- Holds the end of a robot's cable conduit above the elbow motor, and also a lamp, a circuit board and the cover's roof. 400 a year.
- Datum: elbow axis x = y = 0, mounting lands z = 0.
- Lands: M5 threads at (−42, −67) and (2, −67), each 13 × 10 mm.
- Conduit fitting: M36 thread on the axis, seat at z = 183, locknut below. Lamp: M16 thread at (−51, 0), same seat.
- Cover bosses rest on z = 183, with M3 screws at (−69, ±30) and (37, ±28).
- Board: 84 × 62 mm, upright, centred at x −16, z 120, rear face at y = −37. M3 holes on 74 × 52.
- Cable bundle, 30 mm, tied on the axis near z = 167. Two M4 earth studs.
- Motor: 60 mm square up to z = 84, with a plug out to y = −37.
- Load: conduit and harness, which twist at up to 240°/s.

The lands lie to one side, but the conduit must stand right over the motor. A Z of steel sheet bridges that with two bends: foot, upright leg, top.

- The 3.04 mm sheet gives M3 a full diameter of thread, so the cover's roof screws need no nuts.
- The leg stands at y = −45, about 5 mm clear of the motor's plug. It carries the board above the motor, on standoffs.
- The top reaches from y = −45 to 38 and is 122 mm wide, to take the conduit, the lamp and all four roof screws.
- The foot is only 64 mm wide, 10 mm past each screw, as the lands need no more.
- A hole for the bundle's clamp sits in the leg just below the top. The harness is held there, so its pull doesn't reach the plugs.
- Zinc plating, not paint, keeps the earth studs in contact.

CAD program (OpenSCAD, mm):

```openscad
// Cable support. A Z of sheet: foot on the frame, leg for the board, top for the conduit and the lamp.

$fn = 96;
eps = 0.01;

function both_sides(points) = [for (p = points, side = [1, -1]) [p.x, side * p.y]];
function four(x, y) = both_sides([[x, y], [-x, y]]);

CLEAR_4 = 4.5;
CLEAR_5 = 5.5;
SHEET_T = 3.04;
BEND_R = 3;
STUD_D = 4;
CROWN_THREAD = 36;
SUPPORT_SCREWS = [[-42, -67], [2, -67]];
ROOF_SCREWS = both_sides([[-69, 30], [37, 28]]);
LAMP_AT = [-51, 0];
LAMP_THREAD = 16;
SUPPORT_H = 183;
SUPPORT_LEG = -45;
SUPPORT_TOE = -73.5;
SUPPORT_REACH = 38;
SUPPORT_TOP_X = [-77, 45];
SUPPORT_FOOT_X = [-52, 12];
SUPPORT_WAIST = [20, 75];
BOARD_HOLES = four(37, 26);
BOARD_AT = [-16, 120];
STANDOFF_D = 4.2;
SUPPORT_EARTHS = [[-52, 43], [51, 43]];
CLAMP_AT = [BOARD_AT.x, 47];

// Points of a quarter bend, from angle a to angle b.
function bend(centre, r, a, b) =
    let (steps = $fn / 4)
    [for (i = [0 : steps]) let (w = a + (b - a) * i / steps) centre + r * [cos(w), sin(w)]];

// Flat-bottomed bores, down from z = 0 at the given places.
module bored(places, d, depth) {
    for (p = places)
        translate([p.x, p.y, -depth - eps])
            cylinder(d = d, h = depth + 2 * eps);
}

// The board's side of the leg: x to the left, y up, z out of the face.
module on_leg() {
    translate([BOARD_AT.x, SUPPORT_LEG, BOARD_AT.y])
        rotate([90, 0, 180])
            children();
}

// As (x, z): narrow at the foot, wide at the top.
module support_outline(bottom, top) {
    x = SUPPORT_TOP_X;
    f = SUPPORT_FOOT_X;
    low = SUPPORT_WAIST[0];
    high = SUPPORT_WAIST[1];
    polygon([[f[0], bottom], [f[1], bottom], [f[1], low], [x[1], high],
             [x[1], top], [x[0], top], [x[0], high], [f[0], low]]);
}

// As (y, z): the bent sheet from toe to reach.
module section() {
    t = SHEET_T;
    foot_bend = [SUPPORT_LEG - BEND_R, t + BEND_R];
    top_bend = [SUPPORT_LEG + t + BEND_R, SUPPORT_H - t - BEND_R];
    polygon(concat(
        [[SUPPORT_TOE, 0]],
        bend(foot_bend, BEND_R + t, -90, 0),
        bend(top_bend, BEND_R, 180, 90),
        [[SUPPORT_REACH, SUPPORT_H - t], [SUPPORT_REACH, SUPPORT_H]],
        bend(top_bend, BEND_R + t, 90, 180),
        bend(foot_bend, BEND_R, 0, -90),
        [[SUPPORT_TOE, t]]
    ));
}

module support() {
    t = SHEET_T;
    difference() {
        intersection() {
            rotate([90, 0, 90])
                linear_extrude(height = 2 * (eps - SUPPORT_TOP_X[0]), center = true)
                    section();
            rotate([90, 0, 0])
                linear_extrude(height = 2 * (eps - SUPPORT_TOE), center = true)
                    support_outline(-eps, SUPPORT_H + eps);
        }
        translate([0, 0, t])
            bored(SUPPORT_SCREWS, CLEAR_5, t);
        translate([0, 0, SUPPORT_H]) {
            bored([[0, 0]], CROWN_THREAD + 0.4, t);
            bored([LAMP_AT], LAMP_THREAD + 0.4, t);
            bored(ROOF_SCREWS, 3, t);
        }
        on_leg() translate([0, 0, t]) {
            bored(BOARD_HOLES, STANDOFF_D, t);
            bored(SUPPORT_EARTHS, STUD_D, t);
            bored([CLAMP_AT], CLEAR_4, t);
        }
    }
}

support();
```
